We need one post to hold a satellite antenna above a field cart's deck. Datum: the top of the mounting plate it stands on, z = 0, on the post's axis.

An M6 screw comes up through the plate and enters the post by 11.2 mm. The deck lies from z 25.4 to 31.4 and has a 26 mm hole round the axis. The antenna weighs 0.35 kg, has a 5/8-11 socket 22 mm deep, and its ground plane is 22 mm above its seat.

No metal may stand more than 10 degrees above that ground plane. The tallest is a monitor, its top at z 417 and its nearest edge 664 mm away. A computer's top is at z 241, 111 mm from the axis. Jolts reach 2.5 g, and dew and dust are normal.

The monitor sets the height. At 10 degrees and 664 mm it may rise 117 mm above the ground plane, so the antenna's seat must be at least 278 mm up. I make it 295 mm, which brings the angle to 8.6 degrees and also clears the computer.

A 25.4 mm bar of 6061 passes the deck's hole with 0.3 mm all round. The single screw below clamps its foot, and the deck limits how far a jolt can tilt it. It weighs about 0.4 kg; steel would be three times that.

The 5/8-11 stud is turned on the same bar, 18 mm long for the 22 mm socket. A relief 12.5 mm in diameter and 5 mm long at its root lets the antenna screw right down onto the shoulder. The foot is drilled 21 mm deep and tapped M6 for 16 mm, more than the screw uses.

The model, in CadQuery:

```python
"""Antenna post."""

import cadquery as cq

INCH = 25.4
POST_D = INCH
POST_H = 295
STUD_D = 15.875
STUD_L = 18
STUD_RELIEF, POST_TAP = (12.5, 5), (16, 21)

neck, top = POST_H + STUD_RELIEF[1], POST_H + STUD_L
post = (
    cq.Workplane("XZ")
    .polyline([
        (0, 0),
        (POST_D / 2 - 0.5, 0),
        (POST_D / 2, 0.5),
        (POST_D / 2, POST_H - 0.5),
        (POST_D / 2 - 0.5, POST_H),
        (STUD_RELIEF[0] / 2, POST_H),
        (STUD_RELIEF[0] / 2, neck),
        (STUD_D / 2, neck),
        (STUD_D / 2, top - 1.6),
        (STUD_D / 2 - 1.6, top),
        (0, top),
    ])
    .close()
    .revolve(360, (0, 0, 0), (0, 1, 0))
    .cut(cq.Workplane("XY").circle(6 / 2).extrude(POST_TAP[0]))
    .cut(cq.Workplane("XY").circle(5 / 2).extrude(POST_TAP[1]))
)

result = post
```
